In a track tensioner, one of these sits at each end of a heavy coil spring, centres it and passes on its force.

- Spring: 127 mm outside, wound from 25.4 mm bar, ends ground flat. Force 35 kN fitted, 47 kN at full recoil.
- Tie rod through the middle: 30 mm diameter at the seats, with a 38.1 mm shoulder at each end of its thick part.
- At the rear, the part stands on a grease cylinder's end face, 60.3 mm across. The rod's shoulder clamps it there, 25 mm from that face.
- At the front, it bears on a flat plate with a 31 mm hole. It slides on the rod until the other shoulder stops it after 25 mm of recoil.
- The same part must serve at both ends.
- Greasy, with some mud.

600 are needed each year.

The rear end decides the strength. There the spring pushes on a circle of 101.6 mm, while the cylinder supports only 60.3 mm, so the flange hangs over and bends.

I turn it from C45 bar, 114.3 mm across, with a flange 10 mm thick and a spigot 74 mm across. The spigot stands inside the spring's 76.2 mm bore with 1.1 mm of play all round. It also thickens the part to 25 mm where the overhang begins. The weakest place is the spigot's edge: 47,000 N × 13.8 mm spread round a 37 mm radius gives 167 MPa in the 10 mm flange, without help from hoop stress.

The total length of 25 mm puts the spigot's end exactly at the rod's shoulder. The same face becomes the recoil stop at the front. The bore is 30.5 mm, so it slides on the rod. The edges on the spigot's side are chamfered, and the spigot's 2 mm chamfer leads the spring on. The back's two edges, at the rim and the bore, are drawn sharp and need only deburring.

The part in FreeCAD (millimetres):

```python
"""Spring seat."""

import FreeCAD as App
import Part
from FreeCAD import Vector

SEAT_D, SEAT_T, SEAT_SPIGOT_D, SEAT_L, SEAT_BORE = 114.3, 10, 74, 25, 30.5


def half_section(points):
    """The (r, z) outline of a round piece."""
    outline = [Vector(r, 0, z) for r, z in points]
    return Part.Face(Part.makePolygon(outline + outline[:1]))


def spring_seat_outside():
    """As (r, z), from the spigot's end to the back."""
    r = SEAT_SPIGOT_D / 2
    return [(r - 2, SEAT_L), (r, SEAT_L - 2), (r, SEAT_T), (SEAT_D / 2 - 1, SEAT_T), (SEAT_D / 2, SEAT_T - 1), (SEAT_D / 2, 0)]


r = SEAT_BORE / 2
section = half_section([*spring_seat_outside(), (r, 0), (r, SEAT_L - 0.5), (r + 0.5, SEAT_L)])
seat = section.revolve(Vector(0, 0, 0), Vector(0, 0, 1), 360)

result = seat
Part.show(result)
```
